A robot vacuum follows walls with an infrared distance sensor that looks out through the side of its bumper. You design the window in front of it.

Datum: floor under the robot's centre, front toward −y, the robot's right toward −x, mm. The bumper's skin is 2.5 thick and curves at radius 175 about (0, −2) at z 23, leaning in 2° upward. Its opening is centred at y −43, z 43. It is 26 long and 16 high at x −175, with corners of 7.5, and its sides close in by 4° toward the inside.

The sensor's face is at x −160, from y −51 to −33, with corners of 1.5. The bumper can move 2 toward it and 4 back, and must not touch it. Walls and furniture scrape along the bumper, so keep the window off them. Dust must stay out. One per robot, 100,000 a year.

The window goes in from behind, so its flange and the adhesive stay hidden, and the opening places it.

A plug, about 24.3 × 14.3 at its base, enters the opening by 0.8. The skin curves inward toward the front, where the opening is narrower. A plug drawn 0.6 inside the opening's outline and centred on it would overlap the front edge by 0.07. Moved 0.2 to the rear, it would clear that edge, but with only 0.07 above it, where its top edge meets the front corner. So the plug is drawn 0.7 inside the outline and sits 0.2 to the rear on its flange. That leaves 0.23 at the front, 0.3 at the rear and 0.17 at the tight spot above. A tolerance of ±0.1 on the size of plug and opening takes 0.05 a side each, so at least 0.07 stays free. Its face stays 1.7 below the bumper's surface, where furniture doesn't scrape it.

Behind it a flange 1.2 thick, 28.7 × 18.7, follows the inside of the skin. It overlaps the opening by more than 1.5 all round; adhesive there holds the window and keeps dust out. Both faces are curved with the bumper, so the thickness in the beam stays even.

At the sensor's front corner the flange is 3.4 away at rest. With the bumper fully back about 2.2 is left, still more than the 2 of sideways travel.

Dark PC passes infrared and hides the sensor. Polished mould halves part along the flange, and the gate is on its top edge, out of view.

The model, in CadQuery:

```python
"""Side window."""

import math
import cadquery as cq

SKIRT = 23
SHELL = 2.5
DRAFT = 0.6
BUMPER_R = 175
BUMPER_Y = -2
BUMPER_TOP = 76.5
BUMPER_LEAN = 2
STRIP_TOP = 23.7
EYE_Y, EYE_Z, EYE_L, EYE_H = -43, 43, 26, 16


def slope(height, lean=DRAFT):
    return height * math.tan(math.radians(lean))


def bumper_skin(outer, inner):
    """The leaning wall of the bumper between two insets from its outside."""
    low = BUMPER_R - slope(STRIP_TOP - SKIRT, BUMPER_LEAN)
    top = BUMPER_R - slope(BUMPER_TOP - SKIRT, BUMPER_LEAN)
    return (
        cq.Workplane("XZ", origin=(0, BUMPER_Y, 0))
        .polyline([
            (low - inner, STRIP_TOP),
            (low - outer, STRIP_TOP),
            (top - outer, BUMPER_TOP),
            (top - inner, BUMPER_TOP),
        ])
        .close()
        .revolve(360, (0, 0, 0), (0, 1, 0))
    )


def eye(grow=0, y=EYE_Y):
    """The eye shape, its sides leaning in toward the outside of the bumper."""
    outline = (
        cq.Sketch()
        .rect(EYE_L + 2 * grow, EYE_H + 2 * grow)
        .vertices()
        .fillet(EYE_H / 2 + grow - 0.5)
    )
    return (
        cq.Workplane("YZ", origin=(-150, y, EYE_Z))
        .placeSketch(outline)
        .extrude(150 - BUMPER_R, taper=DRAFT)
    )


# The plug sits 0.2 to the rear on its flange, as the opening is narrower at the front of the curved skin
plug = eye(-0.7, EYE_Y + 0.2).intersect(bumper_skin(SHELL - 0.8, SHELL + 0.6))
flange = eye(1.5).intersect(bumper_skin(SHELL, SHELL + 1.2))

result = plug.union(flange)
```
